Between the box and the deck of a small field robot, this piece closes the front of a frame 46 mm high and anchors the sensor bar ahead of it. Two side rails leave 114 mm between them, and each is held to it by two 3.5 x 45 mm wood screws on its mid-thickness, 10 and 24 mm above the foot, of which 18 mm lies in the rail. The bar's two M4 screws arrive from the front, 47 mm to each side of the middle and 36 mm above the foot, and reach 18 mm behind the front face. If the robot drives against a post with one end of the bar, the far screw pulls forward with about 110 N. A foam seal 4 mm wide runs along the top, centred 14 mm behind the front face. The place is damp, and one piece is needed a year.

A pull of 110 N is small for wood, if it reaches the wood as pressure and not through a thread. So the M4 screws end in pronged tee nuts set in from behind, whose flanges bear on the back face. Each needs a 5.5 mm hole right through.

I saw the piece from 18 mm planed pine, 114 x 46 mm, and varnish it. At that thickness the screws end level with the back face, and the seal still has 2 mm of wood behind it.

The rails' screws go into end grain, which holds less well than side grain, so I use their full length: 2.4 mm pilot holes, 28 mm deep for the 27 mm of screw. They run under the tee nuts' holes, with about 8 mm of wood between the two. All holes are drilled in a jig, so that they meet the rails and the bar.

The model, in CadQuery:

```python
"""Riser front."""

import cadquery as cq

PILOT = {2.9: 2, 3.5: 2.4}
BOX_TOP = 154
RISER_W, RISER_H, BOARD_T = 150, 46, 18
RISER_SCREW_Z, RISER_SCREW_L = (10, 24), 45
RISER_END_L, RISER_PILOT_DEPTH = RISER_W - 2 * BOARD_T, RISER_SCREW_L - BOARD_T + 1
UPRIGHT_X = 47
BAR_SCREW_Z = 190
TEE_NUT_D = 5.5
TEE_NUTS = [(s * UPRIGHT_X, BAR_SCREW_Z - BOX_TOP) for s in (-1, 1)]

end = cq.Workplane("XY").box(RISER_END_L, BOARD_T, RISER_H, centered=(True, True, False))

for s in (-1, 1):
    pilots = (
        cq.Workplane("YZ", origin=(s * RISER_END_L / 2, 0, 0))
        .pushPoints([(0, z) for z in RISER_SCREW_Z])
        .circle(PILOT[3.5] / 2)
        .extrude(-s * RISER_PILOT_DEPTH)
    )
    end = end.cut(pilots)

tee_nuts = (
    cq.Workplane("XZ")
    .pushPoints(TEE_NUTS)
    .circle(TEE_NUT_D / 2)
    .extrude(BOARD_T, both=True)
)

result = end.cut(tee_nuts)
```
